A robot charges through two brass strips in the front of its base. This panel carries them, set back in a window of the base's shell. Datum: the window's centre.

- The window is 176 × 54 mm with 14 mm corners, in a 3 mm ABS wall. The panel closes it from behind.
- The strips are 150 × 10 × 3, level, with their centres 13 above and 13 below. Each has M3 threads in the middle and 55 to each side.
- A ring terminal, 6 wide and 13 long, is screwed to the back of each strip's middle and must stay tight for years.
- Current is 6 A at about 25 V. The strips must stay insulated from each other.
- The dock's contacts press on the strips from the front.
- 2,000 panels a year.

A flat insulator needs no mould at 2,000 a year, so the panel is cut on a router from 3 mm ABS sheet, with a 3 mm cutter that fits the 2 mm corners of its windows. A laser would melt the edges, and ABS gives off hydrogen cyanide as it burns. ABS also bonds well to the shell, which is ABS too.

The panel is 194 × 72 mm, so it laps the window's edge by 9 mm all round. That lap is the glue face, and it lies behind the wall, so the dock's push goes into the panel against the bond. I accept this because the bonded strip is long, almost half a metre.

Four 3.4 mm holes at ±55 and ±13 take the screws that hold the strips from behind. The strips stay 16 mm apart.

Behind the middle of each strip is a window of 18 × 8 mm. The ring terminal passes through it and is screwed straight onto brass. If it were clamped over the plastic, the ABS would creep and the contact would loosen.

CAD program (OpenSCAD, mm):

```openscad
// Dock panel.

$fn = 96;

SIDES = [-1, 1];
WALL = 3;
DOCK_W = 176;
DOCK_H = 54;
CLEAR_3 = 3.4;
STRIP_PITCH = 26;
STRIP_SCREW = 55;
DOCK_LAP = 9;
TERMINAL_WINDOW = [-6, 12, 4];  // x0, x1, half height

STRIP_SCREWS = [for (i = SIDES, j = SIDES) [i * STRIP_SCREW, j * STRIP_PITCH / 2]];

module rounded_rectangle(size, radius) {
    offset(r = radius)
        square([size[0] - 2 * radius, size[1] - 2 * radius], center = true);
}

// A window with round corners.
module opening(x0, x1, y0, y1, radius) {
    translate([(x0 + x1) / 2, (y0 + y1) / 2])
        rounded_rectangle([x1 - x0, y1 - y0], radius);
}

linear_extrude(height = WALL)
    difference() {
        rounded_rectangle([DOCK_W + 2 * DOCK_LAP, DOCK_H + 2 * DOCK_LAP], 10);

        for (p = STRIP_SCREWS)
            translate(p)
                circle(d = CLEAR_3);

        // the terminals lie on the strips' own metal
        for (k = SIDES)
            opening(TERMINAL_WINDOW[0], TERMINAL_WINDOW[1],
                    k * STRIP_PITCH / 2 - TERMINAL_WINDOW[2],
                    k * STRIP_PITCH / 2 + TERMINAL_WINDOW[2], 2);
    }
```
